Laboratories push their 4 inch exhaust hose, 101.6 mm inside, over a spigot on a bench instrument and tighten a hose clamp round it. The spigot stands upright on a horizontal hood top of 1.5 mm painted steel, concentric with a 97 mm hole, and passes on the warm air that a laser's blower delivers through a 120 x 24 mm outlet. The instrument's back stands 71 mm from the spigot's axis; 500 spigots are needed a year.

The hose has to slide on by hand, seal under a clamp and not throttle the laser's blower. A plain ring of 100 mm outside diameter leaves 0.8 mm all round inside a 101.6 mm hose, little enough for the clamp to close.

I roll it from a laser-cut strip of 1.5 mm DC01 and weld the seam. This is the same kind of sheet as the hood, so the ring can be welded to the hood top and powder coated with it. The closed ring is tumbled before that, because a raw cut edge would scrape the hose and the user's fingers.

With a 1.5 mm wall the bore is 97 mm, the same as the hole below, so no step stands in the air. Its area is 0.785 x 97² = 7,390 mm², against 120 x 24 = 2,880 mm² at the outlet. The height of 22 mm gives a common clamp band, about 12 mm wide, a full seat with some to spare.

CAD program (CadQuery, mm):

```python
"""Collar."""

import cadquery as cq

SHEET = 1.5
COLLAR = 100
COLLAR_H = 22

result = (
    cq.Workplane("XY")
    .circle(COLLAR / 2)
    .circle(COLLAR / 2 - SHEET)
    .extrude(COLLAR_H)
)
```
